The lower link of a folding robot arm is a pair of these flat plates with two rails between them. Put zero at the lower pivot, with y running up the link.

- Pivot hubs at y 0 and 500, with spigots of 32.8 mm diameter, bonded in.
- Rails 10 mm wide and 23 mm high, their middles 19 mm either side of the centre line. M3 bolts at y 96 to 411, every 45 mm, plus one on the left rail at y 51.
- A lock block with an 8 × 8 mm tenon, bonded in 29 mm left of the upper pivot and 51 mm beyond it, on axes turned 1.4° clockwise about that pivot. It pushes sideways with up to 2 kN on the pair.

At the lower pivot the link works between faces 30 mm apart. Stiffness sideways and low weight both matter. 32 a year.

Between the rails' 23 mm and the 30 mm gap there are 3.5 mm for each plate with its clearance. I take 2 mm aluminium 6061-T6: stiff for its weight, and laser cut with all its holes in one run.

The plate is 50 mm wide with round ends, so the 33 mm hub holes keep 8.5 mm of metal around them. Between the rails it needs only to carry shear, so a zigzag of triangular windows leaves 4 mm webs.

At the upper end a horn reaches past the pivot to hold the lock block. It is 14 mm wide at the tenon and widens toward its root as the bending moment grows. With 1 kN on each plate its bending stays under about 80 MPa below the tenon's hole. The weak spot is beside the hole, where only 2.9 mm are left on either side: 1 kN on 11.6 mm² is 86 MPa of shear, which counts like 150 MPa of tension, against some 275 MPa at yield. That relies on the glue to share the load between both sides; one alone would yield.

The tenon's hole is 0.2 mm oversize for adhesive. The long plate's edges are broken on the router.

The model, in CadQuery:

```python
"""Lower plate."""

import math
import cadquery as cq

CLEAR = {3: 3.4, 4: 4.5, 5: 5.5, 6: 6.6}  # clearance holes
BOND = 0.2  # the tenon's hole is so much wider than the tenon, for adhesive
TIP_U = 166
TIP_Z = 175
LOWER_L = 500
EYE_Z = 128
DRIVE_L = 484
LOWER_LEAN = 0.7  # degrees: the knee stands just short of straight
LINK_T = 2
LOWER = dict(w=50, rail=19, first=96, rows=8, half=13, web=4, node=84, step=25, nodes=15, start=62, end=452)
ROW_PITCH = 45
WINDOW_R = 2
LINK_SPIGOT = 33
KNEE = cq.Vector(-LOWER_L * math.sin(math.radians(LOWER_LEAN)), LOWER_L * math.cos(math.radians(LOWER_LEAN)), 0)
TIP = cq.Vector(TIP_U, TIP_Z, 0)
SPAN = TIP - KNEE
UPPER_ANGLE = math.degrees(math.atan2(SPAN.y, SPAN.x) + math.acos((EYE_Z**2 + SPAN.Length**2 - DRIVE_L**2) / (2 * EYE_Z * SPAN.Length)))
KNEE_BEND = 90 + LOWER_LEAN - UPPER_ANGLE
LOCK_BOSS = 14
KNEE_BOLT_X = -29
STRIKE_TOP = 55
STRIKE_T = 8
STRIKE_TENON = (8, 8)
TENON_R = 1
HORN_RIM = 3
HORN_FOOT = (6, 28)
STRIKE_AT = (KNEE_BOLT_X, STRIKE_TOP - STRIKE_T / 2)


def link_bolts(link):
    return [(side * link["rail"], link["first"] + k * ROW_PITCH) for k in range(link["rows"]) for side in (-1, 1)]


HEEL_BOLT = (-LOWER["rail"], LOWER["first"] - ROW_PITCH)  # on the left only: on the right, the faces at the lower pivot leave no room for a bolt head
LOWER_BOLTS = [HEEL_BOLT, *link_bolts(LOWER)]


def through(spots, d):
    """Cutters for holes right through the plate."""
    return cq.Workplane("XY").pushPoints(spots).circle(d / 2).extrude(LINK_T, both=True)


def mortise(size, at):
    return (
        cq.Workplane("XY")
        .center(*at)
        .rect(size[0] + BOND, size[1] + BOND)
        .extrude(LINK_T, both=True)
        .edges("|Z")
        .fillet(TENON_R + BOND / 2)
    )


def lattice(link):
    """The zigzag of triangular windows of a link that runs along +Y."""
    half, step = link["half"], link["step"]
    nodes = [(half if k % 2 else -half, link["node"] + k * step) for k in range(link["nodes"])]
    rise = link["web"] / 2 * math.hypot(2 * half, step) / (2 * half)  # half a web, measured along the link
    first, last = sorted(nodes[:2], reverse=True), sorted(nodes[-2:])
    windows = [[(-x, y - step + rise), (x - x * 2 * rise / step, y), (-x, y + step - rise)] for x, y in nodes[1:-1]]
    windows.append([(-half, link["start"]), (half, link["start"]), *[(x, y - rise) for x, y in first]])
    windows.append([(half, link["end"]), (-half, link["end"]), *[(x, y + rise) for x, y in last]])
    cuts = cq.Workplane("XY")
    for points in windows:
        cuts = cuts.polyline(points).close()
    return (
        cuts.extrude(LINK_T, both=True)
        .edges("|Z and (not (<Y or >Y))")
        .fillet(WINDOW_R)
        .edges("|Z and (<Y or >Y)")
        .fillet(0.75 * half)
    )


def link_plate(link, length, bolts):
    return (
        cq.Workplane("XY")
        .center(0, length / 2)
        .slot2D(length + link["w"], link["w"], 90)
        .extrude(LINK_T / 2, both=True)
        .cut(lattice(link))
        .cut(through(bolts, CLEAR[3]))
    )


def knee_horn():
    """Reaches past the knee, which is the upper pivot, and carries the lock block. Drawn from that pivot, on the axes that are then turned clockwise by KNEE_BEND."""
    end, out, inside, top = LOWER["w"] / 2, KNEE_BOLT_X - LOCK_BOSS / 2, KNEE_BOLT_X + LOCK_BOSS / 2, STRIKE_TOP + HORN_RIM
    heel, throat = (out, -HORN_FOOT[0]), (inside, STRIKE_TOP - STRIKE_T)
    nearest = cq.selectors.NearestToPointSelector
    return (
        cq.Workplane("XY")
        .polyline([(0, end - 1), throat, (inside, top), (out, top), heel, (1 - end, -HORN_FOOT[1])])
        .close()
        .extrude(LINK_T / 2, both=True)
        .edges("|Z")
        .edges(nearest((*heel, 0)) + nearest((*throat, 0)))
        .fillet(6)
        .edges("|Z and >Y")
        .fillet(HORN_RIM)
        .cut(mortise(STRIKE_TENON, STRIKE_AT))
    )


result = (
    link_plate(LOWER, LOWER_L, LOWER_BOLTS)
    .union(knee_horn().rotate((0, 0, 0), (0, 0, 1), -KNEE_BEND).translate((0, LOWER_L, 0)))
    .cut(through([(0, 0), (0, LOWER_L)], LINK_SPIGOT))
)
```
